- Closes the service opening in the round guard at a robot's foot. Behind it a cable loop rolls as the robot turns; fitters open it to reach the cable clips.
- Datum: the robot's vertical axis and the floor. The opening runs from 0° to 110°.
- Inside lies a plastic liner, outer radius 289.5 mm, which this part must hold in place. M6 threads in the base rim, behind the liner, at 30° and 85°, height 148 mm.
- The fixed guard ends at 0° and 110° in radial flanges, with holes for M6 at radius 306.5 mm, heights 200, 340 and 410 mm.
- Room: a connector panel's top at 133 mm below, turning parts at 468 mm above.
- Load: the cable loop's push through the liner. Weld spatter outside.
- 400 a year.

The opening wants a curved shield that a fitter can take off and that backs up the liner. I laser-cut it from 1.9 mm DC01 sheet, bend a lip at each end and roll the shell to an inner radius of 289.5 mm, so that it lies on the liner.

The lips stand out radially to 315.5 mm and meet the fixed guard's flanges with a 0.1 mm gap. Three M6 screws through each pair tie the guard into a closed ring, which is much stiffer than a free edge. An 8 mm flat beside each lip spares the rolls from bending right up to it.

Two 6.6 mm holes at height 148 mm take the screws that clamp door and liner to the rim. The shell runs from 136 to 460 mm: 3 mm above the connector panel and 8 mm below the turning parts.

CAD program (CadQuery, mm):

```python
"""Drum door."""

import math
import cadquery as cq

CLEAR = {3: 3.4, 4: 4.5, 5: 5.5, 6: 6.6, 8: 9, 10: 11, 12: 13.5, 16: 17.5, 20: 22}


def polar(r, degrees):
    return r * math.cos(math.radians(degrees)), r * math.sin(math.radians(degrees))


def grid(xs, ys):
    return [(x, y) for x in xs for y in ys]


DRUM_SHEET, DRUM_R, DRUM_LOW, DRUM_HIGH, DRUM_LIP, DRUM_BEND, DRUM_GAP, DRUM_LAND = 1.9, 289.5, 136, 460, 26, 2, 0.1, 8
DOOR_SPAN = (0, 110)
DOOR_ANGLES, KNEE_R = (30, 85), DRUM_R + DRUM_SHEET + DRUM_BEND
DRUM_OPENING = math.degrees(math.atan2(DRUM_LAND, KNEE_R) + math.asin((DRUM_GAP / 2 + DRUM_SHEET + DRUM_BEND) / math.hypot(KNEE_R, DRUM_LAND)))
DRUM_KNEE = cq.Vector(*polar(KNEE_R, DRUM_OPENING)) + cq.Vector(*polar(DRUM_LAND, DRUM_OPENING - 90))


def across(point):
    """The same point at the door's other seam."""
    x, y = point
    c, s = polar(1, sum(DOOR_SPAN))
    return x * c + y * s, x * s - y * c


def skin(bend):
    """The points along one side of the sheet, from lip to lip; bend is its radius at the knees."""
    r = KNEE_R - bend
    knee = []
    for angle in (-90, DRUM_OPENING / 2 - 135, DRUM_OPENING - 180):
        dx, dy = polar(bend, angle)
        knee.append((DRUM_KNEE.x + dx, DRUM_KNEE.y + dy))
    half = [(DRUM_R + DRUM_LIP, DRUM_KNEE.y - bend), *knee, polar(r, DRUM_OPENING)]
    return [*half, polar(r, sum(DOOR_SPAN) / 2), *[across(p) for p in reversed(half)]]


def follow(profile, p):
    """Draws one side of the sheet, from its first point on."""
    return (
        profile.lineTo(*p[1])
        .threePointArc(p[2], p[3])
        .lineTo(*p[4])
        .threePointArc(p[5], p[6])
        .lineTo(*p[7])
        .threePointArc(p[8], p[9])
        .lineTo(*p[10])
    )


outer = skin(DRUM_BEND)
inner = skin(DRUM_BEND + DRUM_SHEET)[::-1]
profile = follow(cq.Workplane("XY", origin=(0, 0, DRUM_LOW)).moveTo(*outer[0]), outer)
drum = follow(profile.lineTo(*inner[0]), inner).close().extrude(DRUM_HIGH - DRUM_LOW)

# screw holes near the lower edge
for a in DOOR_ANGLES:
    face = cq.Plane(origin=(*polar(DRUM_R + 3, a), 148), xDir=(0, 0, 1), normal=(*polar(1, a), 0))
    drum = drum.cut(cq.Workplane(face).circle(CLEAR[6] / 2).extrude(-6))

# tie holes through the lips
ties = (
    cq.Workplane("XZ")
    .pushPoints(grid((DRUM_R + 17,), (200, 340, 410)))
    .circle(CLEAR[6] / 2)
    .extrude(DRUM_SHEET + DRUM_GAP / 2, both=True)
)
for seam in DOOR_SPAN:
    drum = drum.cut(ties.rotate((0, 0, 0), (0, 0, 1), seam))

result = drum
```
